- Bottom lid of a drone's motor pod, which holds a speed controller under a motor. The motor's fan sucks its cooling air through this lid and then through vents in the pod's roof: 1,930 mm², of which the controller, flat against the roof, leaves about 1,320 mm² open.
- Datum: rotor axis, x outwards along the arm.
- Pod rim: ±54 mm wide from x −38 to 52, a round nose to 70, narrowing to ±31 at −61, tail at −99.
- M3 threads above: (−51, ±21.5), (−87, ±21.5) and (61, 0).
- The controller's fins hang over x 23 to 53, 12 mm above the lid.
- On half of the pods a spray nozzle hangs from it: 26 mm square flange round (−69, 0), M3 at ±9 mm, stem 105 mm long.
- Rinse water must run out.
- 1,600 a year, all alike.

A flat lid needs no tool. I laser it from 1.5 mm 5052, which stands up to spray, and anodise it. The outline is the pod's own rim.

Twelve slots of 30 × 6 mm lie in two rows from x −8 to 48, partly under the controller's fins. Together they open 12 × 172 = 2,070 mm², over half as much again as the open part of the vents behind them, so the lid is not the narrowest place for the air. They also drain the pod. Bars of 4 mm remain between the slots.

Four of the five fixing holes surround the nozzle's place, so its stem pulls on sheet that is screwed down close by. The four nozzle holes are cut in every lid, which keeps one part number for all pods; without a nozzle they are just more drains. All nine holes are 3.4 mm.

The model, in OpenSCAD:

```openscad
// Pod cover.

$fn = 96;

CLEAR_3 = 3.4;
TUBE_SHORT = 44;
CLAMP_L = 48;
CLAMP_PITCH = [36, 43];
POD_HALF = 54;
POD_NOSE = 70;
POD_SHOULDER = 52;
POD_HIP = -38;
POD_NECK = -61;
POD_NECK_HALF = 31;
POD_TAIL = -99;
POD_R = 12;
POD_CLAMP = -TUBE_SHORT - 1 - CLAMP_L / 2;
POD_SPACER = 61;
COVER_T = 1.5;
NOZZLE_SCREWS = 18;

function grid(dx, dy, x = 0, y = 0) =
    [for (a = [1, -1], b = [1, -1]) [x + a * dx / 2, y + b * dy / 2]];

function arc(c, r, from, to, n = 32) =
    [for (i = [0:n]) let (a = from + (to - from) * i / n) c + r * [cos(a), sin(a)]];

POD_CLAMP_HOLES = grid(CLAMP_PITCH[0], CLAMP_PITCH[1], POD_CLAMP);
NOZZLE_HOLES = grid(NOZZLE_SCREWS, NOZZLE_SCREWS, POD_CLAMP);

module pod_outline() {
    // nose arc through both shoulders
    rise = POD_NOSE - POD_SHOULDER;
    nose_r = (POD_HALF * POD_HALF + rise * rise) / (2 * rise);
    nose_x = POD_NOSE - nose_r;

    // shoulder fillet, tangent to the nose arc and the side
    shoulder_y = POD_HALF - POD_R;
    shoulder_a = asin(shoulder_y / (nose_r - POD_R));
    shoulder_x = nose_x + (nose_r - POD_R) * cos(shoulder_a);

    // slope from hip to neck, and how far its fillets reach
    slope = atan2(POD_HALF - POD_NECK_HALF, POD_HIP - POD_NECK);
    reach = POD_R * tan(slope / 2);
    tail_r = POD_R / 2 + 1;

    side = concat(
        arc([nose_x, 0], nose_r, 0, shoulder_a),
        [for (i = [1:32])
            let (a = shoulder_a + (90 - shoulder_a) * i / 32)
            [shoulder_x + POD_R * cos(a), shoulder_y + POD_R * sin(a)]],
        arc([POD_HIP + reach, POD_HALF - POD_R], POD_R, 90, 90 + slope),
        arc([POD_NECK - reach, POD_NECK_HALF + POD_R], POD_R, slope - 90, -90),
        arc([POD_TAIL + tail_r, POD_NECK_HALF - tail_r], tail_r, 90, 180)
    );
    polygon(concat(side, [for (i = [len(side) - 1:-1:1]) [side[i][0], -side[i][1]]]));
}

module slot(length, width) {
    hull()
        for (s = [1, -1])
            translate([0, s * (length - width) / 2])
                circle(d = width);
}

linear_extrude(COVER_T)
    difference() {
        pod_outline();

        // drains, and lets air in past the controller's fins to the motor
        for (i = [0:5], s = [1, -1])
            translate([20 + (i - 2.5) * 10, s * 20])
                slot(30, 6);

        for (p = concat(POD_CLAMP_HOLES, [[POD_SPACER, 0]], NOZZLE_HOLES))
            translate(p)
                circle(d = CLEAR_3);
    }
```
